We need the moving centre of an artificial knee, which a screw drive turns by a crank. Datum: knee axis, leg straight, x forward, z up.

- It turns 90 degrees in a fork with a 40 mm gap, on a 12 mm shaft. The shaft is fixed to it by a 6 x 20 mm upright pin and carries 15 N m of brake torque. Thrust washers, 24 x 1.5 mm, run each side.
- Drive: a 6 mm pin at (−31.5, 22) through an ear 10 mm wide over its bushes, which comes from behind and below. Force 2,440 N either way.
- Thigh plate: rests at z = 29. Its lugs straddle 30.1 mm, with four M4 side screws at x = ±17.5, z = 19. Its 25 mm square spigot, with corners of 6 mm radius, reaches down to z = 19, with an M5 screw head below.
- Stops: the fork's lip at z = −12.5, x = 15 to 26; and its rear face at x = −9, z = −26 to −21. Rubber there stands 0.5 mm proud and should be squeezed before metal meets.

Five a year, dry indoor use.

Crank, shaft seat and stops belong in one piece, because any joint between them would carry the full knee torque. I mill it from 7075-T6, with outline, shaft bore and crank pin hole in one set-up.

The body is 30 mm wide to fit between the lugs. Only round the shaft do bosses of 28 mm diameter widen it to 39. The washers sit in shallow recesses there and leave 0.05 mm of play each side.

The crank ends in an eye of 7 mm radius, slotted 10.2 mm for the ear. Each flank is 9.9 mm thick, so the pin bears with 1,220 / (6 × 9.9) = 21 MPa.

A square pocket from above takes the spigot. Below it a bore makes room for the screw head and leads to the upright pin, which sees 15 N m / 12 mm = 1,250 N, or 44 MPa in shear.

Both stop faces are cut to lie flat 1.2 degrees past the ends of the bend, so the rubber works first.

The part in CadQuery (millimetres):

```python
"""Thigh hub."""

import math
import cadquery as cq

FULL_BEND = 90
LEAD_IN = 0.4  # chamfer on bores
PIN_GRIP = 0.02  # holes of the m6 dowels are reamed this much under size
PITCH = {2: 0.4, 2.5: 0.45, 3: 0.5, 4: 0.7, 5: 0.8, 6: 1}
COUNTERBORE = {3: 6, 4: 8, 5: 10, 6: 11}
SOCKET_LEAD_IN = 0.5
KNEE_GIVE = 1.2
BUSH_FLANGE_T = 1
FORK_GAP = 40
FORK_FOOT = -26
FORK_REAR = -9
LIP_TOP = -12.5
KNEE_SHAFT = 12
THRUST_WASHER_D = 24
THRUST_WASHER_T = 1.5
KNEE_PIN = 6
KNEE_PIN_L = 20
CRANK, CRANK_PIN, CRANK_EYE = (-31.5, 22), 6, 7
HUB_W, HUB_R, HUB_TOP, HUB_FRONT, HUB_BLEND = 30, 14, CRANK[1] + CRANK_EYE, 26, 4.5
HUB_NOSE_X, HUB_THROAT, HUB_BROW_Z = 24.5, (21, -1), 15
HUB_NOSE_LAND, HUB_NOSE_BLEND, HUB_SLOT_X, HUB_SLOT_CORNER = 4, 4, -22, 3.2
SIDE_PLAY = 0.05
THIGH_PLATE_W = 39
SPIGOT_W, SPIGOT_CORNER, SPIGOT_FOOT = 25, 6, 19  # width, corner radius and foot of the thigh plate's spigot
LUG_X = 17.5
LUG_SCREW_Z = 19
GLUE_GAP = 0.05
EAR_W = 8
EAR_PLAY = 0.2
EAR_SLOT = EAR_W + 2 * BUSH_FLANGE_T + EAR_PLAY


def turned(point, angle):
    """A point (x, z) turned about y, the way that the knee bends."""
    c, s = math.cos(math.radians(angle)), math.sin(math.radians(angle))
    return point[0] * c - point[1] * s, point[0] * s + point[1] * c


UP = (0, 0, 1)
FRONT = (1, 0, 0)
SIDES = (-1, 1)


def near(x, z):
    """Selects the edge along y that lies nearest to (x, z)."""
    return cq.selectors.NearestToPointSelector((x, 0, z))


def at(x, y, z, out=UP):
    """A place on a face, whose z points out of the work."""
    return cq.Location(cq.Plane((x, y, z), FRONT, out))


def spun(place, *points):
    """A solid of revolution about the z of a place, from points (radius, z)."""
    solid = cq.Workplane("XZ").polyline(points).close().revolve(360, (0, 0, 0), (0, 1, 0))
    return cq.Workplane(obj=solid.val().moved(place))


def bore(place, d, depth, lead=0.0):
    """Flat-bottomed or through hole, with a lead-in."""
    mouth = [(d / 2 + lead, 0), (d / 2, -lead)] if lead else [(d / 2, 0)]
    return spun(place, (0, 0), *mouth, (d / 2, -depth), (0, -depth))


def tapped(place, d, grip):
    """Blind thread for a screw that enters by grip: tapped two pitches further, and drilled two more."""
    core, thread = (d - PITCH[d]) / 2, grip + 2 * PITCH[d]
    drilled = thread + 2 * PITCH[d]
    return spun(place, (0, 0), (d / 2, 0), (d / 2, -thread), (core, -thread), (core, -drilled), (0, -drilled - core * math.tan(math.radians(20))))


LUG_SCREWS = [at(k * LUG_X, s * HUB_W / 2, LUG_SCREW_Z, (0, s, 0)) for s in SIDES for k in SIDES]
HUB_BOSS_Y, WASHER_SEAT_Y = FORK_GAP / 2 - 0.5, FORK_GAP / 2 - SIDE_PLAY - THRUST_WASHER_T
SPIGOT_ROOM, SPIGOT_FLOOR = SPIGOT_W + 2 * SIDE_PLAY, SPIGOT_FOOT - 0.2

land = [turned((FORK_REAR, z), -FULL_BEND - KNEE_GIVE) for z in (FORK_FOOT, -HUB_R / 2)]  # the face that ends the bend
root, nose = [turned((x, LIP_TOP), KNEE_GIVE) for x in (0, HUB_NOSE_X)]
nose_top = (nose[0], nose[1] + HUB_NOSE_LAND)
brow = (HUB_FRONT, HUB_BROW_Z)

# where the line to the land leaves the crank's eye
dx, dz = land[0][0] - CRANK[0], land[0][1] - CRANK[1]
leave = math.atan2(dz, dx) - math.acos(CRANK_EYE / math.hypot(dx, dz))
eye_end = (CRANK[0] + CRANK_EYE * math.cos(leave), CRANK[1] + CRANK_EYE * math.sin(leave))

hub = (
    cq.Workplane("XZ", origin=(0, HUB_W / 2, 0))
    .moveTo(HUB_FRONT, HUB_TOP)
    .lineTo(CRANK[0], HUB_TOP)
    .threePointArc((CRANK[0] - CRANK_EYE, CRANK[1]), eye_end)
    .lineTo(*land[0])
    .lineTo(*land[1])
    .lineTo(*root)
    .lineTo(*nose)
    .lineTo(*nose_top)
    .lineTo(*HUB_THROAT)
    .lineTo(*brow)
    .close()
    .extrude(HUB_W)
)
for corner, radius in ((nose_top, HUB_NOSE_BLEND), (HUB_THROAT, 10), (brow, 30)):
    hub = hub.edges(near(*corner)).fillet(radius)

hub = hub.union(cq.Workplane("XZ", origin=(0, HUB_W / 2, 0)).circle(HUB_R).extrude(HUB_W))
hub = hub.edges(near(-HUB_R, -FORK_REAR) + near(HUB_R / 2, LIP_TOP)).fillet(HUB_BLEND)
hub = hub.union(cq.Workplane("XZ", origin=(0, HUB_BOSS_Y, 0)).circle(HUB_R).extrude(2 * HUB_BOSS_Y))

# pocket for the thigh plate's spigot
pocket = (
    cq.Workplane("XY", origin=(0, 0, SPIGOT_FLOOR))
    .box(SPIGOT_ROOM, SPIGOT_ROOM, HUB_TOP - SPIGOT_FLOOR, centered=(True, True, False))
    .edges("|Z")
    .fillet(SPIGOT_CORNER)
)
reach = HUB_W / 2 - 1
mouth = cq.selectors.BoxSelector((-reach, -reach, HUB_TOP - 0.1), (reach, reach, HUB_TOP + 0.1))
hub = hub.cut(pocket).faces(">Z").edges(mouth).chamfer(SOCKET_LEAD_IN)

# slot for the drive's ear
slot = (
    cq.Workplane("XY")
    .box(HUB_W, EAR_SLOT, HUB_TOP, centered=(True, True, False))
    .edges("|Z")
    .fillet(HUB_SLOT_CORNER)
    .translate((HUB_SLOT_X - HUB_W / 2, 0, 0))
)
hub = hub.cut(slot)

for s in SIDES:
    hub = (
        hub.cut(bore(at(0, s * HUB_BOSS_Y, 0, (0, s, 0)), THRUST_WASHER_D + 2 * GLUE_GAP, HUB_BOSS_Y - WASHER_SEAT_Y))
        .cut(bore(at(0, s * WASHER_SEAT_Y, 0, (0, s, 0)), KNEE_SHAFT, FORK_GAP, LEAD_IN))
        .cut(bore(at(CRANK[0], s * HUB_W / 2, CRANK[1], (0, s, 0)), CRANK_PIN - PIN_GRIP, HUB_W, LEAD_IN))
    )
hub = hub.cut(bore(at(0, 0, SPIGOT_FLOOR), COUNTERBORE[5], SPIGOT_FLOOR - KNEE_PIN_L / 2))  # room for the M5 screw's head
hub = hub.cut(bore(at(0, 0, KNEE_PIN_L / 2), KNEE_PIN - PIN_GRIP, KNEE_PIN_L + 0.5, LEAD_IN))  # cross pin
for place in LUG_SCREWS:
    hub = hub.cut(tapped(place, 4, 12 - (THIGH_PLATE_W - HUB_W) / 2))

result = hub
```
